A vertical ball screw hangs in a pair of angular-contact bearings. This cap closes their housing from below and keeps them in.

- Bearings: outer diameter 28 mm, standing 0.2 mm proud of the housing. Only the outer ring may be touched, from 24 mm diameter outward.
- The 16 mm screw turns through the middle.
- Housing face: 60 mm wide, with M4 threads at ±17 x ±17 mm from the axis.
- Pull on the cap: 2.1 kN at the motor's peak, slide's weight included.
- A ring buffer, 38 mm outside and 22 mm inside, is glued to the lower face, clear of any screw heads.
- Every millimetre of thickness lengthens the screw.
- 40 a year.

The cap is a flat plate with holes, so it is cut by laser from 6061-T6 and drilled. No step is needed: the bearings already stand 0.2 mm proud, so a flat face clamps them.

The middle hole is 24 mm. That leaves a 2 mm land on the 28 mm outer ring and clears the turning screw by 4 mm all round.

Each of four screws takes 2100 / 4 = 525 N, about 11 mm outside the land. With some 20 mm of plate working for each screw, 5 mm of thickness gives 525 x 11 / (20 x 5² / 6) = 69 MPa from the pull alone.

Tightening asks more, because the plate spans the 0.2 mm gap between the cap and the housing. The usual 3 Nm for an M4 screw of class 8.8 pulls 3 / (0.2 x 0.004) = 3750 N and gives 495 MPa, twice the 240 MPa at which 6061-T6 yields: the cap would stay bent. So the screws are tightened to 1 Nm only, with medium threadlocker. Each then pulls 1250 N, well over its 525 N, and the plate sees 1250 x 11 / (20 x 5² / 6) = 165 MPa, which it carries.

The outline is 48 mm square with 6 mm corners, inside the housing's 60. M4 heads on the ±17 pattern stay 1.5 mm outside the buffer.

The part in CadQuery (millimetres):

```python
"""Z bearing cap."""

import cadquery as cq

CLEAR = {3: 3.4, 4: 4.5, 5: 5.5, 6: 6.6, 8: 9, 10: 11, 12: 13.5}
Z_SCREW = dict(abutment=24, cap=17)
BEARING_CAP_T = 5

screw = Z_SCREW

cap = (
    cq.Workplane("XY")
    .rect(2 * screw["cap"] + 14, 2 * screw["cap"] + 14)
    .extrude(BEARING_CAP_T)
    .edges("|Z")
    .fillet(6)
    .cut(cq.Workplane("XY").circle(screw["abutment"] / 2).extrude(BEARING_CAP_T))
    .cut(
        cq.Workplane("XY")
        .rarray(2 * screw["cap"], 2 * screw["cap"], 2, 2)
        .circle(CLEAR[4] / 2)
        .extrude(BEARING_CAP_T)
    )
)

result = cap
```
